Each eye of a toy robot has to stay black while the face around it is lit from behind. The eye fills a window of 8.6 x 15.6 mm in a smoked visor and lies flush with its surface, which falls away sideways by 2.3 degrees on average across the window; measured back from the middle of the eye's face, the visor offers a flat seat 1.2 mm wide round the window at 3.8 mm, and a glowing diffuser lies at 12.8 mm. Left and right windows mirror each other, and 200,000 eyes are needed a year.

A printed or thin black disc would look dark from the front, but light would still enter the visor's edge round it. So the eye is a plug that reaches all the way back to the diffuser and shades its own window.

It is injection moulded in black ABS, which is opaque at these walls and glues well. The front part is 8.4 x 15.4 mm, 0.1 mm free all round. Behind it a shoulder steps out by 0.8 mm onto the visor's seat. It sets the depth, takes the glue out of sight and blocks the gap.

The plug is hollow from behind, with walls of about 1.3 mm and a face of 1.6 mm, so the visible face doesn't sink. The face is cut at 2.3 degrees, the visor's own average fall: at 4 degrees its outer edge would lie about 0.25 mm under the surface. The flat face keeps within 0.2 mm of the curved visor all round. Top and bottom are alike, so the same piece turned by half a turn fits the other eye, and one tool serves both.

The part in FreeCAD (millimetres):

```python
"""Eye mask. An opaque plug, bonded flush in the visor, which stays dark when the face glows. Its shoulder is y = 0."""

import math

import FreeCAD as App
import Part
from FreeCAD import Vector

DRAFT = 0.75
VISOR_SEAT = -32
VISOR_EAR = 1.4
EYE_W = 8.4
EYE_H = 15.4
EYE_FACE = -43.4
EYE_TURN = 2.3  # the visor's average fall across the window
EYE_SEAT = -39.6


def eye_outline(y, grow=0):
    """A closed rounded rectangle at height y, grown all round."""
    r = 3.6
    u, v = EYE_W / 2 - r, EYE_H / 2 - r
    r += grow
    runs = []
    for k, (x, z) in enumerate([(u, -v), (u, v), (-u, v), (-u, -v)]):
        angles = [math.radians(90 * k + a) for a in (-90, -45, 0)]
        runs.append([Vector(x + r * math.cos(a), y, z + r * math.sin(a)) for a in angles])
    edges = []
    for run, after in zip(runs, runs[1:] + runs[:1]):
        edges.append(Part.Arc(*run).toShape())
        edges.append(Part.LineSegment(run[2], after[0]).toShape())
    return Part.Wire(edges)


def pad(root, tip, grow=0):
    """A drafted extrusion that has the sketch's size at its tip, and widens toward its root."""
    wider = abs(root - tip) * math.tan(math.radians(DRAFT))
    return Part.makeLoft([eye_outline(root, grow + wider), eye_outline(tip, grow)], True, True)


def narrowing(root, tip, grow=0):
    """A drafted extrusion that has the sketch's size at its root."""
    return pad(root, tip, grow - abs(root - tip) * math.tan(math.radians(DRAFT)))


face, back = EYE_FACE - EYE_SEAT, VISOR_SEAT + VISOR_EAR - EYE_SEAT
p = narrowing(0, face - 1).fuse(pad(back, 0, 0.8)).removeSplitter()

front = Part.makeBox(20, 5, 20, Vector(-10, -5, -10))
front.Placement = App.Placement(Vector(0, face, 0), App.Rotation(Vector(0, 0, 1), EYE_TURN))
p = p.cut(front)

pocket = pad(back + 1, face + 1.6, -1.3).fuse(pad(back + 1, 1.2, -0.5))
result = p.cut(pocket).removeSplitter()
Part.show(result)
```
